Each arm of a six-armed drone is held at its root by two of these, 50 mm apart; that makes 2,400 a year. Take the tube's axis as datum, with Y up.

The tube is octagonal, 35 across flats with 9 mm corner radii, and slides in lengthwise from outside once the clamp is mounted. The clamp stands between two plates whose faces lie at Y = ±24. Each plate is fixed to it by two M3 screws at X = ±30.5. A separate cap presses the tube down: 52 wide, 7 thick, from 7.6 to 21.5 above the axis. It is dropped in from above and pulled down by two M3 screws at X = ±22.5, whose tips end 1.5 above the axis.

At worst the tube pushes the outer cap up with 1,430 N. Room is 80 mm in width and 20 along the arm. Weight matters, and so does spray mist.

The clamp joins both plates and holds the tube, so it is one block of 6061-T6, milled from flat bar and anodised against the spray. It fills the 48 mm between the plates and is 68 wide and 9 thick.

The cap drops into a pocket 53 wide and 7 deep, open at the top. Behind it a 2 mm web remains, so the clamp is a closed ring and the cap has a face to lie against.

The tube's way is 35.3 across flats, with the 0.3 of play above the saddle. The tube slides freely and still rests on its seat when clamped. A 1 mm lead-in at the outer face guides it.

Each cap screw carries 1,430 / 2 = 715 N and has 5.5 mm of thread engaged. Side scallops and two 9 mm holes remove metal away from the threads.

The part in build123d (millimetres):

```python
"""Root clamp."""

from build123d import *

PLATE_GAP = 48
CLAMP_T = 7
CLAMP_HALF = 34
CLAMP_SHOULDER = 7
CLAMP_WEB = 2  # closes the ring inboard of the cap, which bears on it under the rotor's thrust
CLAMP_PLAY, CLAMP_LEAD_IN = 0.3, 1  # the tube slides in over the saddle, and lifts a slackened cap
CLAMP_EYE, CLAMP_EYE_D = (22, -16.5), 9  # lightening holes
CLAMP_POST_Y = 30.5
CLAMP_SCREW_Y = 22.5
CAP_HALF = 26
CLAMP_POST_THREAD, CLAMP_CAP_THREAD = 8.5, 8
TUBE_AF = 35
TUBE_CORNER = 9
PLATE_Z = PLATE_GAP / 2
CUT = Mode.SUBTRACT
UP = (Align.CENTER, Align.CENTER, Align.MIN)


def rod(d, start, end, mode=Mode.ADD, end_d=None):
    """A round bar, cone or hole from one point to another."""
    way = Vector(end) - Vector(start)
    with Locations(Plane(start, z_dir=way).location):
        if end_d is None:
            Cylinder(d / 2, way.length, align=UP, mode=mode)
        else:
            Cone(d / 2, end_d / 2, way.length, align=UP, mode=mode)


def blind_hole(d, at, way, depth):
    rod(d, at, Vector(at) + Vector(way) * depth, CUT)


def outline(points, radius=0, plane=Plane.XY):
    area = sum(a[0] * b[1] - b[0] * a[1] for a, b in zip(points, [*points[1:], points[0]]))
    with BuildSketch(plane) as sketch:
        Polygon(*(points if area > 0 else points[::-1]), align=None)
        if radius:
            fillet(sketch.vertices(), radius)
    return sketch.sketch


def octagon(across, radius, plane=Plane.XY):
    with BuildSketch(plane) as sketch:
        RegularPolygon(across / 2, 8, major_radius=False, rotation=22.5)
        fillet(sketch.vertices(), radius)
    return sketch.sketch


def rectangle(xs, ys):
    return [(xs[0], ys[0]), (xs[1], ys[0]), (xs[1], ys[1]), (xs[0], ys[1])]


def clamp_seat(play, flare=0, z=0):
    """The way for the inner tube; its play lies above the saddle."""
    return octagon(TUBE_AF + play + 2 * flare, TUBE_CORNER + play / 2 + flare, Plane((0, play / 2, z), x_dir=(1, 0, 0)))


def cut_clamp_seat(play):
    extrude(clamp_seat(play), CLAMP_T, both=True, mode=CUT)
    loft([clamp_seat(play, 0, CLAMP_T / 2 - CLAMP_LEAD_IN), clamp_seat(play, CLAMP_LEAD_IN, CLAMP_T / 2)], ruled=True, mode=CUT)


def cap_room():
    post = CAP_HALF + 0.5
    with BuildSketch() as room:
        add(outline(rectangle((-post, post), (CLAMP_SHOULDER, PLATE_Z + 6))))
        with Locations((post - 1.6, CLAMP_SHOULDER + 0.5), (1.6 - post, CLAMP_SHOULDER + 0.5)):
            Circle(1.7)  # relief for the cutter
    return room.sketch


def root_clamp_blank():
    """A ring with a pocket for the cap: the tube runs outward along Z, the hub's up is Y."""
    eye_x, eye_y = CLAMP_EYE
    with BuildPart() as blank:
        with BuildSketch(Plane.XY.offset(CLAMP_T / 2)):
            Rectangle(2 * CLAMP_HALF, PLATE_GAP)
            with Locations((CLAMP_HALF + 1, -4), (-CLAMP_HALF - 1, -4)):
                Circle(8, mode=CUT)
            with Locations((eye_x, eye_y), (-eye_x, eye_y)):
                Circle(CLAMP_EYE_D / 2, mode=CUT)
        extrude(amount=-CLAMP_T - CLAMP_WEB)
        extrude(cap_room(), CLAMP_T / 2, both=True, mode=CUT)
        cut_clamp_seat(CLAMP_PLAY)
    return blank.part


with BuildPart() as clamp:
    add(root_clamp_blank())
    for s in (1, -1):
        for t in (1, -1):
            blind_hole(3, (s * CLAMP_POST_Y, t * PLATE_Z, 0), (0, -t, 0), CLAMP_POST_THREAD)
        blind_hole(3, (s * CLAMP_SCREW_Y, CLAMP_SHOULDER, 0), (0, -1, 0), CLAMP_CAP_THREAD)

result = clamp.part
```
